- Closes the cable end of a pool pump's motor can and keeps fingers from the propeller's inlet.
- Datum: can's end face on the shaft axis; z outward, y up, x right as seen from outside.
- Can: bore 61.9, with ribs to 61.3; O-ring room 65.3 across and 3.2 deep; four 2.9 mm screws on radius 38.5, at 45 degrees to the axes.
- Shaft 8 across, 2,800 rpm; bought seal 8 x 19 x 7.
- Propeller 52 across starts at z 36.6. Its duct, 61 outside, seats at z 33 and has screw ears on radius 38.5, at 20 and 160 degrees.
- An 8 mm lead comes down at z 18 through an M16 x 1.5 gland seated at y 28.5.
- Circuit board 7.5 inside the can, with screws at (±22.5, 6) and (-20, -13).
- Flow 12 m³/h; guard gaps 7.5 at most.
- Leak test: 1 bar from outside. 20,000 a year.

Seal seats, guard and cable entry must stay true to one another under water, so they are one moulding in PBT-GF30, which is stiff and takes up little water.

A spigot 61.3 across centres the cap on the can's ribs. The shaft seal goes in from the wet side onto a shoulder at z 4.3, so pressure seats it. Outside pressure also pushes the cap onto the can, with about 335 N at 1 bar.

Bars at 20 degree pitch, from radius 28.5 to 33, form the guard. About 15 open gaps of 7 x 30 give 3,150 mm², more than a 55 mm duct's 2,376. The bars' tips centre the duct, and two posts take its screws.

At the top a potting well, 23 wide, replaces two bars. The lead enters it through the gland's boss and is sealed again in resin. That hole is cored, then drilled and tapped, for a clean thread. Three posts inside carry the board.

The model, in build123d:

```python
"""Front cap."""

from functools import cache
from math import cos, hypot, radians, sin, tan
from build123d import *

WALL = 2.5
CORNER_R, ROOT_R = WALL / 2, 0.6  # CORNER_R rounds the feet of the guard's bars, half of ROOT_R the corner in which the O-ring lies
BOOT_X = -76
SMALL_BOSS = 6
SMALL_PILOT = 2.3
SMALL_CLEAR = 3.3
DUCT_X = 91
BORE_R = 27.5
DUCT_WALL = 3
CAN_L = 116
CAN_END_R = 35
SPIGOT_R = 30.65
SPIGOT_L = 7
CAP_T = 3
BOLT_R = 38.5
WAVE_H = 1.6
SHAFT_D = 8
SEAL_D = 19
SEAL_Z = 4.3
NOSE_L = 12
NOSE_R = 13.5
WELL_W = 23
WELL_FROM = 11
WELL_TO = 24
WELL_L = 29.5
GLAND_D = 16
GLAND_THREAD = 7
GLAND_Y = 28.5
GLAND_BOSS = 21
WELL_Z = -BOOT_X - CAN_L / 2
CAGE_BARS, CAGE_IN, CAGE_OUT, CAGE_W, CAGE_TIP, CAGE_POSTS = 18, 28.5, 33, 3.2, 3.5, (20, 160)  # the inlet guard: no gap is over 7.5
CAGE_L = DUCT_X - CAN_L / 2
CAGE_CORE_Z = CAGE_L - 13.5  # its posts are cored from behind up to here
BOARD_POST = 7.5
BOARD_HOLES = [(-22.5, 6), (22.5, 6), (20, -13)]


def outline(plane, *points):
    """A closed outline on a plane; a point's third number rounds that corner."""
    with BuildSketch(plane) as sketch:
        with BuildLine():
            Polyline(*[point[:2] for point in points], close=True)
        make_face()
        for u, v, radius in [point for point in points if len(point) == 3]:
            fillet(sketch.vertices().sort_by_distance((u, v, 0))[0], radius)
    return sketch.sketch


def turned(*points):
    """A solid of revolution about Z, from (radius, height) points."""
    with BuildPart() as part:
        revolve(outline(Plane.XZ, *points), Axis.Z)
    return part.part


def block(length, width, base, top, draft=1.0, radius=0.0):
    """A block that has its size at base and narrows toward top."""
    lean = abs(top - base) * tan(radians(draft))
    with BuildPart() as part:
        for z, less in ((base, 0), (top, lean)):
            with BuildSketch(Plane.XY.offset(z)):
                if radius:
                    RectangleRounded(length - 2 * less, width - 2 * less, radius - less)
                else:
                    Rectangle(length - 2 * less, width - 2 * less)
        loft(ruled=True)
    return part.part


def post(d, tip, root, draft=0.6):
    """A round post or hole that has its diameter at tip and widens toward root."""
    return turned((0, tip), (d / 2, tip), (d / 2 + abs(root - tip) * tan(radians(draft)), root), (0, root))


def pilot(d, mouth, floor):
    """A cored hole for a thread-forming screw, d across at half its depth."""
    return post(d - abs(floor - mouth) * tan(radians(0.6)), floor, mouth, 0.6)


CAGE_SCREWS = [(BOLT_R * cos(radians(a)), BOLT_R * sin(radians(a))) for a in CAGE_POSTS]


def ear_plan(z, angles=(45, 135, 225, 315)):
    with BuildSketch(Plane.XY.offset(z)) as plan:
        with Locations(*[Rotation(0, 0, a) * Location((BOLT_R, 0)) for a in angles]):
            Circle(3.5)
            Polygon((0.18, 3.495), (-9.2, 4), (-9.2, -4), (0.18, -3.495), align=None)
    return plan.sketch


def cage_bar(tip):
    """One bar of the inlet guard, on +X; the duct seats on its end, inside its tip."""
    seat = BORE_R + DUCT_WALL + 0.1
    end = [(CAGE_OUT - 0.35, CAGE_L + CAGE_TIP), (seat + 0.5, CAGE_L + CAGE_TIP), (seat + 0.05, CAGE_L + CAGE_TIP - 1), (seat, CAGE_L)] if tip else [(CAGE_OUT - 0.3, CAGE_L)]
    with BuildPart() as bar:
        extrude(outline(Plane.XZ, (CAGE_IN, CAP_T), (CAGE_OUT, CAP_T), *end, (CAGE_IN + 0.3, CAGE_L)), CAGE_W, both=True)
        add(block(4 * CAGE_OUT, CAGE_W, CAP_T, CAGE_L + CAGE_TIP, 0.55), mode=Mode.INTERSECT)
    return bar.part


def end_cap(recess, left_out=()):
    """Origin on the can's end, Z outward. The seal goes in from the wet side, so that the water presses it onto its shoulder."""
    r, s, pilot_r = recess / 2, SEAL_D / 2, SPIGOT_R - 2.2
    with BuildPart() as cap:
        revolve(outline(Plane.XZ, (r, 0), (pilot_r - 0.1, 0, 1), (pilot_r, -SPIGOT_L), (SPIGOT_R - 0.5, -SPIGOT_L), (SPIGOT_R, -SPIGOT_L + 0.9), (SPIGOT_R, 0, ROOT_R / 2), (CAN_END_R, 0),
                        (CAN_END_R, CAP_T), (NOSE_R + 2, CAP_T), (NOSE_R + 0.1, CAP_T + 2), (NOSE_R - 0.05, NOSE_L - 1), (NOSE_R - 1, NOSE_L), (s + 0.5, NOSE_L), (s, NOSE_L - 0.9),
                        (s, SEAL_Z), (SHAFT_D / 2 + 1, SEAL_Z), (SHAFT_D / 2 + 1, WAVE_H), (r, WAVE_H)), Axis.Z)
        extrude(ear_plan(0) + ear_plan(0, CAGE_POSTS), CAP_T)
        with PolarLocations(BOLT_R, 4, start_angle=45):
            Cylinder(SMALL_CLEAR / 2, 10, mode=Mode.SUBTRACT)
        angles = [a for a in range(0, 360, 360 // CAGE_BARS) if a not in (*left_out, *CAGE_POSTS)]
        with Locations(*[Rotation(0, 0, a) for a in angles]):
            add(cage_bar(True))
        fillet([edge for edge in cap.edges().filter_by_position(Axis.Z, CAP_T - 0.01, CAP_T + 0.01) if CAGE_IN - 0.1 < hypot(edge.center().X, edge.center().Y) < CAGE_OUT + 0.1], CORNER_R)
        with Locations(*[Rotation(0, 0, a) for a in CAGE_POSTS]):
            add(cage_bar(False))
            with Locations((BOLT_R - 4.5, 0)):
                add(block(6, 2, CAP_T, CAGE_L, 0.55))
        with Locations(*CAGE_SCREWS):
            add(post(SMALL_BOSS, CAGE_L, CAP_T))
            add(pilot(SMALL_PILOT, CAGE_L, CAGE_L - 12), mode=Mode.SUBTRACT)
            add(post(3, CAGE_CORE_Z, 0), mode=Mode.SUBTRACT)
    return cap.part


def well(inset):
    """The potting well, or the room in it."""
    low, high = WELL_FROM + inset, WELL_TO - inset
    with BuildPart() as part:
        with Locations((0, (low + high) / 2)):
            add(block(WELL_W - 2 * inset, high - low, -1 if inset else 1, WELL_L - inset, 1, 3 - inset / 2))
    return part.part


def on_gland(y):
    """In the front cap, Z along the lead."""
    return Location((0, y, WELL_Z), (-90, 0, 0))


@cache
def make_front_cap():
    with BuildPart() as cap:
        add(well(0))
        add(post(2 * NOSE_R - 3, NOSE_L - 1, 0, 0), mode=Mode.SUBTRACT)
        add(end_cap(SEAL_D, left_out=(80, 100)))  # the well closes the cage here
        with Locations(on_gland(GLAND_Y)):
            add(post(GLAND_BOSS, 0, WELL_TO - GLAND_Y - 1, 1))
            Cylinder(GLAND_D / 2, 2 * GLAND_THREAD + 2, mode=Mode.SUBTRACT)
        add(well(WALL), mode=Mode.SUBTRACT)
        with Locations(*[(-x, y) for x, y in BOARD_HOLES]):
            add(post(SMALL_BOSS, -BOARD_POST, 0.5))
            add(pilot(SMALL_PILOT, -BOARD_POST, 1.5), mode=Mode.SUBTRACT)
    return cap.part


result = make_front_cap()
```
